- The pivot on which one mower blade swings freely. Three per mower, 60,000 a year.
- It stands between a plastic disc below and a plastic cover ring above, both turning at 2,400 rpm.
- In the disc: a blind round pocket, 9.72 mm across and 2.1 deep. Its floor is z = 0 and only 2 mm thick, and nothing may pass through it.
- In the ring: the underside is at z 3.7, with a blind hole about 6.4 mm wide that ends at z 9.7.
- The blade is hardened steel, 0.61 mm thick, with a 6.4 mm hole. It must not rub on the disc.
- Pull: 20 N outward all the time, plus knocks from stones.
- Grit and wet grass. The pin must stay in place when the ring is taken off.

Grit between blade and pivot makes wear the main enemy, so the pin is 420 stainless and hardened like the blade. At 60,000 a year it is headed from wire, which wastes no metal.

The head is headed to 9.8 mm across, 0.08 mm more than the pocket. With a plain rim it is not sure to stay when the ring comes off: a scatter of 0.05 mm in the head and 0.05 mm in the moulded pocket already uses up the 0.08 mm, and the plastic yields with time. So the rim has a straight knurl, rolled before hardening to 10.0 mm across its crests, which bites into the pocket's wall. The crests are 0.28 mm wider than the pocket, and the same scatter leaves 0.28 - 0.10 = 0.18 mm of press, which the yielding eases but doesn't undo. The head's upper edge is bevelled, to keep any burr of the knurl away from the blade. The head is 2.2 mm thick, so its top stands 0.1 mm proud of the disc and the blade swings on steel, not on plastic.

The shank is 6 mm, which leaves the blade 0.4 mm of play to swing freely. The steady pull presses only 20 / (6 × 0.61) = 5.5 MPa on it.

At 9.4 mm overall, the pin reaches well into the ring's hole and stops 0.3 mm short of its end. The ring thus steadies the top against knocks and still closes on the disc. Both ends are chamfered to enter easily.

The model, in build123d:

```python
"""Blade pin."""

import math
from build123d import *

def polar(r, degrees):
    return r * math.cos(math.radians(degrees)), r * math.sin(math.radians(degrees))


def shifted(points, by):
    """An anticlockwise outline of (x, y, corner radius), moved outward."""
    out = []
    for a, p, b in zip([points[-1], *points], points, [*points[1:], points[0]]):
        u, v = Vector(p[0] - a[0], p[1] - a[1]).normalized(), Vector(b[0] - p[0], b[1] - p[1]).normalized()
        step = Vector(u.Y + v.Y, -u.X - v.X) * (by / (1 + u.dot(v)))
        radius = p[2] if len(p) > 2 else 0
        out.append((p[0] + step.X, p[1] + step.Y, max(radius + math.copysign(1, u.cross(v).Z) * by, 0.3) if radius else 0))
    return out


def outline(points, by=0.0, z=0.0):
    """The closed wire through (x, y, corner radius), moved outward by some millimetres, at a height."""
    turn = sum(a[0] * b[1] - b[0] * a[1] for a, b in zip(points, [*points[1:], points[0]]))
    points = shifted(points if turn > 0 else points[::-1], by)
    corners = []
    for a, p, b in zip([points[-1], *points], points, [*points[1:], points[0]]):
        here = Vector(p[0], p[1], z)
        u, v = (Vector(q[0] - p[0], q[1] - p[1]).normalized() for q in (a, b))
        half = math.radians(u.get_angle(v) / 2)
        back = p[2] / math.tan(half)
        corners.append((here + u * back, here + (u + v).normalized() * (p[2] / math.sin(half) - p[2]), here + v * back) if p[2] else (here, None, here))
    edges = []
    for (start, middle, end), following in zip(corners, [*corners[1:], corners[0]]):
        edges += [Edge.make_three_point_arc(start, middle, end)] if middle is not None else []
        edges += [Edge.make_line(end, following[0])] if (following[0] - end).length > 1e-6 else []
    return Wire(edges)


def lathe(points):
    """A half section of (radius, z, corner radius), turned about z."""
    return Solid.revolve(Face(outline(points)).transform_shape(Plane.XZ.reverse_transform), 360, Axis.Z)


PIN_HEAD, PIN_HEAD_T, PIN_SHANK, PIN_L = 9.8, 2.2, 6, 9.4
KNURL, RIDGES = 10.0, 60  # across the crests, which rise as far from the headed rim as the roots sink into it
BLADE_PIN = [(0, 0), (KNURL / 2 - 0.5, 0), (KNURL / 2, 0.5), (KNURL / 2, PIN_HEAD_T - 0.3), (KNURL / 2 - 0.3, PIN_HEAD_T), (PIN_SHANK / 2, PIN_HEAD_T), (PIN_SHANK / 2, PIN_L - 0.5), (PIN_SHANK / 2 - 0.4, PIN_L), (0, PIN_L)]

with BuildPart() as p:
    add(lathe(BLADE_PIN))
    # the straight knurl; its flanks would meet 0.05 outside the rim, which leaves the crests blunt
    knurl = [polar(PIN_HEAD - KNURL / 2 if k % 2 else KNURL / 2 + 0.05, 180 / RIDGES * k) for k in range(2 * RIDGES)]
    add(Solid.extrude(Face(outline(knurl, z=-1)), (0, 0, PIN_L + 2)), mode=Mode.INTERSECT)

result = p.part
```
